- Closes the display's window in the top deck of a robotic lawn mower, so that rain stays out and the display can be read.
- The deck is flat ASA. Its window is 30.6 x 62.6 mm, with square corners.
- The display's face lies 0.1 mm below the deck's surface and fills the window but for 0.3 mm all round.
- A keypad stands on the deck along one long side, 7.7 mm from the window's edge. The other sides are free for at least 15 mm.
- A lid covers the deck in use; when it is open, the part meets rain, sun and fingers. The electronics below need IP24.
- 20,000 a year.

The display's face is almost level with the deck and carries any finger pressure, so the window needs a skin and no stiff pane. I take clear self-adhesive polyester, 0.125 mm thick, cut from sheet with a steel-rule die.

The seal is the glued border, so its width matters most. At 42 x 78 mm the film overlaps the window by 5.7 mm along the long sides and 7.7 mm at the ends. On the keypad's side that leaves 2 mm, enough to lay both by hand without one riding up on the other.

The corners have a 5 mm radius, because a square corner is where a fingernail or a cloth starts to peel a film. There are no holes or tabs: the outline is one closed cut.

The part in CadQuery (millimetres):

```python
"""Display film. The window's centre is at x = -14, y = 0, and the deck's surface at z = 0."""

import cadquery as cq

LCD_X, LCD = -14, (30, 62)

FILM, FILM_T = (LCD[0] + 2 * 6, LCD[1] + 2 * 8), 0.125

film = (
    cq.Workplane("XY")
    .center(LCD_X, 0)
    .rect(*FILM)
    .extrude(FILM_T)
    .edges("|Z")
    .fillet(5)
)

result = film
```
